A sorting robot stands on a flat steel chassis plate, 10 mm thick, which must not flex beside its two drive motors. Design the stiffener that stands on this plate, one on each side of each motor, 4,000 a year. Measured from the robot's middle, with the axle along x, the motor's flank lies at y = 30 mm, a standoff's at y = 46 mm, and the plate ends at a wheel cut-out at x = 176 mm; keep outside x = 60 mm. A motor plug comes down to 25 mm above the plate. When a person leans on the robot's end, the plate sees up to 40 N m of bending at each stiffener, about the y direction. The hall is dry but unheated.

The plate needs depth, and there is 25 mm of it under the plug. I stand a flat strip on edge, 22 mm high and 95 mm long, in 4 mm mild steel. It welds readily to the plate and is coated together with it.

Counting 40 mm of plate with the rib, the second moment of area rises from 3,300 to about 25,000 mm⁴, more than seven times. The stress at the rib's top is 40,000 × 24/25,000 = 38 MPa.

At 4 mm it leaves several millimetres to the motor and to the standoff. The ends drop to 8 mm over a length of 16 mm, so that the stiffness doesn't end in one step. The upper corners are rounded. The piece is a single laser-cut outline without bends or holes, and it fits all four places.

The model, in FreeCAD:

```python
"""Chassis rib. x runs along the axle from the rib's middle, y up from the plate's top, z through the thickness."""

import FreeCAD as App
import Part
from FreeCAD import Vector

RIB = (95, 22, 4)


def mirrored(half):
    """The corners of one half, and those of the other one."""
    return [*half, *((-x, y) for x, y in half[::-1])]


corners = mirrored([(RIB[0] / 2, 0), (RIB[0] / 2, 8), (RIB[0] / 2 - 16, RIB[1])])
outline = Part.makePolygon([Vector(x, y, 0) for x, y in [*corners, corners[0]]])
rib = Part.Face(outline).extrude(Vector(0, 0, RIB[2]))

# the two upright edges at the top corners
top_corners = [
    e for e in rib.Edges
    if abs(e.CenterOfMass.z - RIB[2] / 2) < 0.01 and abs(e.CenterOfMass.y - RIB[1]) < 0.01
]
rib = rib.makeFillet(6, top_corners)

result = rib
Part.show(result)
```
